Four of these let a crane lift an empty tender body, 2,570 kg, off its vehicle. That makes 600 a year.

Each is welded to a reinforcing pad on the body's end wall, close to a top corner. The pad's flat is 90 wide and 125 high, with its outer corners cut away. There is room on it for a straight root up to 110 long, laid at 45°.

The slings hang from a lengthwise beam and pull upward and inward at 45°, parallel to the end wall and in line with that root. Count on two diagonal eyes taking the whole weight, which is 17.8 kN in each sling. The sling hooks are 28 thick.

One pattern should serve all four corners. The body lives outdoors among fertilizer dust, and the riggers handle the eyes by hand.

The sling pulls along the root, so a flat plate standing out from the wall takes the load in its own plane. I make it 100 wide, 85 high and 6 thick.

A slot 60 × 32 passes the 28 hook. Its centre is 45 from the wall. There 17.8 kN bends the root with 0.80 kNm. The root's section modulus is 6 × 100² / 6 = 10,000 mm³, so the stress is 80 MPa. Beyond each end of the slot 20 of metal remains. Tearing out shears two faces of 20 × 6, at 74 MPa.

The plate is symmetrical, so the same blank fits left and right corners. The outer corners are rounded to 22.

It is laser-cut from 304 stainless, which welds to a stainless pad and needs no paint that a hook would scrape off. Tumbling takes the burrs off for the riggers' hands.

CAD program (CadQuery, mm):

```python
"""Lifting eye."""

import cadquery as cq

TAB_T = 6

length = 60
width = 32

result = (
    cq.Workplane("XY")
    .box(100, 85, TAB_T, centered=(True, False, False))
    .edges("|Z and >Y")
    .fillet(22)
    .faces(">Z")
    .workplane(origin=(0, 45, 0))
    .slot2D(length, width)
    .cutThruAll()
)
```
